Under the greased gears of a robot's wrist, wear particles must not find their way down beside the turning shaft and onto a wafer. The housing's floor is the datum. A fixed collar round the shaft stands 3 mm up from it and is 44.6 mm in outside diameter. The shaft is 41 mm in diameter up to a step at 3.5 mm, above which it's 39.97 mm in diameter. The gear on the shaft, 49.6 mm across, begins at 10 mm. The pinion that drives it, 17.6 mm across and with its axis 32 mm from the shaft's, begins at 9.5 mm. The ring to be designed turns with the shaft at up to one turn a second and is held by a 3 × 8 mm steel pin, pushed in radially at 6.25 mm until its outer end is 25.1 mm from the axis. An inductive switch, which senses steel at 1.6 mm, faces this pin with its end 25.8 mm from the axis. One per robot makes 150 a year.

A rubbing seal would shed particles of its own, so the ring makes a labyrinth with the collar. Its lip hangs down outside the collar, 0.5 mm from it and 0.5 mm above the floor, and its body passes 0.5 mm over the collar's top. Anything going down the shaft would first have to climb back up, except fine dust in the 0.015 mm between ring and shaft. A smear of the gears' grease in the bore and on the step closes that way when the ring is fitted.

The ring is 49.6 mm across, as wide as the shaft's gear, so what falls straight down from the gears lands on it or outside it. At one turn a second it throws nothing far; particles drop off the rim onto the floor outside the collar.

It's turned from 6061-T6 tube, 8.5 mm high, with a 40 mm bore that rests on the shaft's step and a lip 2 mm thick. It ends 1 mm below the shaft's gear and 0.5 mm below the pinion, which overhangs its rim by 1.6 mm. One 3 mm hole takes the pin. The aluminium rim passes the switch at 1 mm, where it's sensed far less than the steel pin.

CAD program (FreeCAD, mm):

```python
"""Yaw slinger. z = 0 is the lip's lower edge, 0.5 mm above the housing's floor.
The constants give heights in the robot, where that floor is at 640; DAM is the fixed collar."""

import FreeCAD as App
import Part
from FreeCAD import Vector

CAN_Z0 = 632
CAN_FLOOR_T = 8
DAM_D, DAM_H, MAZE_GAP, SLINGER_D, SLINGER_SEAT, SLINGER_Z1, YAW_FLAG = 44.6, 3, 0.5, 49.6, 40, 649, (3, 8)
DAM_Z1 = CAN_Z0 + CAN_FLOOR_T + DAM_H
YAW_SWITCH_ANGLE = 180

SLINGER_Z0, SLINGER_SEAT_Z = DAM_Z1 - DAM_H + MAZE_GAP, DAM_Z1 + MAZE_GAP
YAW_FLAG_Z = (SLINGER_SEAT_Z + SLINGER_Z1) / 2

lip, seat, height = DAM_D + 2 * MAZE_GAP, SLINGER_SEAT_Z - SLINGER_Z0, SLINGER_Z1 - SLINGER_Z0

slinger = Part.makeCylinder(SLINGER_D / 2, height)
top_edge = [e for e in slinger.Edges if e.BoundBox.ZMin > height - 0.01]
slinger = slinger.makeChamfer(0.3, top_edge)

slinger = slinger.cut(Part.makeCylinder(SLINGER_SEAT / 2, height + 2, Vector(0, 0, -1)))
slinger = slinger.cut(Part.makeCylinder(lip / 2, seat + 1, Vector(0, 0, -1)))

flag_hole = Part.makeCylinder(
    YAW_FLAG[0] / 2,
    (SLINGER_D - SLINGER_SEAT) / 2 + 2,
    Vector(SLINGER_SEAT / 2 - 1, 0, YAW_FLAG_Z - SLINGER_Z0),
    Vector(1, 0, 0),
)
slinger = slinger.cut(flag_hole.rotated(Vector(0, 0, 0), Vector(0, 0, 1), YAW_SWITCH_ANGLE))

result = slinger
Part.show(result)
```
